A fitter reaches a clamp screw through a hole in the flat side of an aluminium housing. Between visits the hole has to be closed.

1. The hole is 10 mm across for 8 mm of depth, then steps down to 8 mm. Its mouth is chamfered to 12 mm.
2. Dust and splashing water must stay out, to IP54.
3. The closure may not stand above the flat, and it can't be allowed to slip through into the turning parts behind.
4. It goes in by hand, comes out with a small blade, and is used again.
5. The housing reaches 80 °C.
6. 1,500 a year, for very little money.

A soft push-in cup does the whole job in one piece, with no thread in the housing. Silicone stands the 80 °C easily and springs back after each use.

The cup is 7.5 mm long and the hole 8 mm deep, so it lands on the step with its face 0.5 mm below the flat. An 8 mm cup would come level with the flat, which leaves no room for a moulding tolerance of about 0.2 mm, nor for heat: at 80 °C the silicone grows some 0.1 mm more than the aluminium round it. Its face could stand about 0.3 mm above the flat, where the shorter cup's stays at least 0.2 mm below. The face is 10 mm across and leaves the chamfer open about 0.5 mm wide round it, which is where the blade goes in.

Sealing is done by a band 10.6 mm across, from 2.5 to 6 mm below the face, squeezed 0.3 mm a side. Behind the 2 mm thick face the plug is hollow, with walls of about 2.5 mm behind the band and 1.7 mm at the open end, so the band can give when it is pushed in. The open end narrows to 9.4 mm to find the hole but is still too big for the 8 mm step.

The mould parts at the open end, so no flash crosses the band, and the soft band strips out of the cavity.

CAD program (CadQuery, mm):

```python
"""Access plug. A soft cup with a sealing band, just below the flat; a blade in the hole's chamfer lifts it out."""

import cadquery as cq

ACCESS_D = 10
SMALL_EDGE = 0.3
PLUG_L = 7.5  # the hole is 8 deep, which leaves room for moulding tolerance and heat
PLUG_WALL, PLUG_TAPER, PLUG_BAND_D, PLUG_BAND = 2, 0.5, 10.6, (2.5, 6)  # the band is squeezed 0.3 a side


def half_section(corners):
    """The sketch that a turned piece is revolved from."""
    return cq.Workplane("XZ").polyline([(d / 2, z) for d, z in corners]).close()


PLUG_HOLLOW = [(ACCESS_D - 2 * PLUG_WALL, -PLUG_L), (ACCESS_D - 2 * PLUG_WALL - PLUG_TAPER, -PLUG_WALL), (0, -PLUG_WALL)]

plug = half_section([(0, 0), (ACCESS_D, 0), *[(PLUG_BAND_D, -z) for z in PLUG_BAND],
                     (ACCESS_D - 2 * SMALL_EDGE, -PLUG_L), *PLUG_HOLLOW]).revolve(360, (0, 0), (0, 1))

result = plug
```
